A robot's torso hangs on two identical plates, front and rear, with 68 mm between their inner faces. Heights are from the waist seam and widths from the centreline. Three kinds of mount sit between the plates: the waist drive's, with M5 at (±30, 56) and 4 mm dowels at (±22, 56); one for each shoulder drive, with M5 at (±84, 204) and (±84, 264) and 4 mm dowels at (±84, 212) and (±84, 256); and the neck's, undowelled, with M4 at (±22, 291). Both shoulder drives together can put 146 N m about the lateral axis into the pair. M3 screws hold the shells at (±32, 138), a collar at (±34, 264), a USB hub at (±43, 178) and two circuit boards at (±30, 71), (±30, 113), (±30, 127) and (±30, 169). Leads cross the plate near heights 100 and 225, at the lower within 12 mm of its centreline and at the upper within 40 mm. The yearly need is 120.

Fourteen M5, M4 and dowel positions and fourteen M3 ones lie in one plane, so a flat laser-cut plate does the job. It is 6061-T6, 4 mm thick, which gives M3 eight turns of thread without nuts.

The outline is 80 mm wide at the waist, 180 at the shoulders and 56 at the neck. Windows of 40 x 94 and 116 x 50 mm let the leads through.

The 146 N m acts as a pull in one plate and a push in the other: 146 / 0.072 = 2.0 kN. Beside the lower window 40 mm of width remain, less two M3 holes, or 136 mm², so the stress is 15 MPa.

In each dowel pair the first has a reamed hole. The second has a slot that points at the first, with 2 mm between its end centres. It takes up the scatter in the mounts' dowel spacing and still stops them turning. Slots and holes are all made in one clamping on the mill: a slot leaves the plate free along its length, so the other holes can't be placed from it.

The part in build123d (millimetres):

```python
"""Spine plate."""

from collections import namedtuple
from build123d import *

X, Y, Z = Vector(1, 0, 0), Vector(0, 1, 0), Vector(0, 0, 1)
UP, DOWN = (Align.CENTER, Align.CENTER, Align.MIN), (Align.CENTER, Align.CENTER, Align.MAX)
SIDES = (1, -1)  # the robot's left, the robot's right
DOWEL_FIT = 0.02
DOWEL_SLOT = 2  # between the centres of the slot that takes the second dowel of a pair
PITCH = {3: 0.5, 4: 0.7, 5: 0.8, 6: 1, 8: 1.25}
CORE = {3: 2.5, 4: 3.3, 5: 4.2, 6: 5, 8: 6.8}
CLEAR = {3: 3.4, 4: 4.5, 5: 5.5, 6: 6.6, 8: 9}
THREAD_DEPTH = {3: 7, 4: 9.5, 5: 11.5, 6: 13.5, 8: 18}
Unit = namedtuple("Unit", "length width height at")
HUB = Unit(76, 40, 16, (0, 0))
EAR = 10
PELVIS_TOP = 97
WAIST_Z = 94
Drive = namedtuple("Drive", "name d length flange_d m out_bolts out_pilot case_bolts case_pilot bore")
LARGE = Drive("Large actuator", 76, 56, 48, 4, (36, 6, 30), 18, (62, 6, 30), 44, 14)
SERVO = Drive("Head servo", 46, 48, 30, 3, (23, 4, 45), 16, (30, 4, 45), 20, 13)
TORSO_Z = PELVIS_TOP + 3
SHOULDER_X = 224
SHOULDER_Z = 234
SPINE_T = 4
MOUNT_T = 12
MOUNT_HALF = 40
MOUNT_SCREWS = 30
MOUNT_DOWELS = (-22, 22)
NECK_Z, NECK_PLATE, NECK_SCREWS = 344, (56, 10), 22
CHEST_SCREWS, COLLAR_SCREWS, HUB_Z = [(s * 32, 138) for s in SIDES], [(s * 34, 264) for s in SIDES], 178
CHEST_BOARD_HOLES = (60, 42)
CHEST_BOARD_Z = {1: 92, -1: 148}
FOOT_Z = WAIST_Z - TORSO_Z + LARGE.length
SHOULDER_PITCH = Plane((-78, 0, 0), x_dir=Y, z_dir=X)


def facing(point, way):
    """A place at point whose z looks along way."""
    return Location(Plane(Vector(point), z_dir=way))


def level(points, z):
    return [Vector(x, y, z) for x, y in points]


def grid(dx, dy, at=(0, 0)):
    return [(at[0] + i * dx / 2, at[1] + j * dy / 2) for i in SIDES for j in SIDES]


def both_sides(half):
    """An outline from its half on +x."""
    return [*half, *((-x, y) for x, y in reversed(half) if x)]


def drill(points, way, d, depth, lead=0):
    with Locations(*[facing(p, -way) for p in points]):
        Cylinder(d / 2, depth, align=DOWN, mode=Mode.SUBTRACT)
        if lead:
            Cone(d / 2, d / 2 + lead, lead, align=DOWN, mode=Mode.SUBTRACT)


def tap(points, way, m, through=0):
    drill(points, way, m, through or THREAD_DEPTH[m])
    if not through:
        drill(points, way, CORE[m], THREAD_DEPTH[m] + 3 * PITCH[m])


def dowel_hole(points, way, d, depth, tight=False, blind=False):
    """Reamed to grip a dowel or to slide on it; in a blind hole the drill goes ahead of the reamer."""
    drill(points, way, d - DOWEL_FIT if tight else d + DOWEL_FIT, depth)
    if blind:
        drill(points, way, d - 0.2, depth + 0.5)
        with Locations(*[facing(Vector(p) + way * (depth + 0.5), way) for p in points]):
            Cone(d / 2 - 0.1, 0, 0.3 * (d - 0.2), align=UP, mode=Mode.SUBTRACT)


def dowel_pair(first, second, d, thick):
    """In a plate on z = 0: a reamed hole for the first dowel, and for the second a slot toward it, which takes up the scatter of their distance."""
    dowel_hole(level([first], 0), Z, d, thick)
    with BuildSketch() as slot:
        SlotCenterPoint(second, Vector(second) + (Vector(first) - Vector(second)).normalized() * DOWEL_SLOT / 2, d + DOWEL_FIT)
    extrude(slot.sketch, thick, dir=Z, mode=Mode.SUBTRACT)


def unit_screws(unit):
    """A boxed unit has a fixing ear at each end."""
    return [(unit.at[0] + s * (unit.length + EAR) / 2, unit.at[1]) for s in SIDES]


NECK_PLATE_Z = NECK_Z - SERVO.length - NECK_PLATE[1] / 2
MOUNT_X = SHOULDER_X + SHOULDER_PITCH.origin.X - LARGE.length
SPINE_M5 = [(s * MOUNT_SCREWS, FOOT_Z + MOUNT_T / 2) for s in SIDES] + grid(2 * MOUNT_X - MOUNT_T, 2 * MOUNT_SCREWS, (0, SHOULDER_Z))
SPINE_DOWELS = [(x, FOOT_Z + MOUNT_T / 2) for x in MOUNT_DOWELS] + [(s * (MOUNT_X - MOUNT_T / 2), SHOULDER_Z + z) for s in SIDES for z in MOUNT_DOWELS]
SPINE_M4 = [(s * NECK_SCREWS, NECK_PLATE_Z) for s in SIDES]


def hub_screws():
    return [(x, HUB_Z) for x, _ in unit_screws(HUB)]


def chest_board_screws():
    return [p for z in CHEST_BOARD_Z.values() for p in grid(*CHEST_BOARD_HOLES, (0, z))]


top, low, high = NECK_Z - SERVO.length, SHOULDER_Z - MOUNT_HALF, SHOULDER_Z + MOUNT_HALF - 2
half = [(MOUNT_HALF, FOOT_Z), (MOUNT_HALF, low - 36), (MOUNT_X, low), (MOUNT_X, high), (NECK_PLATE[0] / 2 + 14, high), (NECK_PLATE[0] / 2, top)]
with BuildPart() as part:
    with BuildSketch() as outline:
        Polygon(*both_sides(half), align=None)
        fillet(outline.vertices(), 3)
        for y, width, height in ((SHOULDER_Z - 10, 116, 50), (119, 40, 94)):
            with Locations((0, y)):
                RectangleRounded(width, height, 12, mode=Mode.SUBTRACT)
    extrude(amount=SPINE_T)
    drill(level(SPINE_M5, 0), Z, CLEAR[5], SPINE_T)
    drill(level(SPINE_M4, 0), Z, CLEAR[4], SPINE_T)
    for first, second in zip(SPINE_DOWELS[::2], SPINE_DOWELS[1::2]):
        dowel_pair(first, second, 4, SPINE_T)
    tap(level(CHEST_SCREWS + COLLAR_SCREWS + hub_screws() + chest_board_screws(), 0), Z, 3, SPINE_T)

result = part.part
```
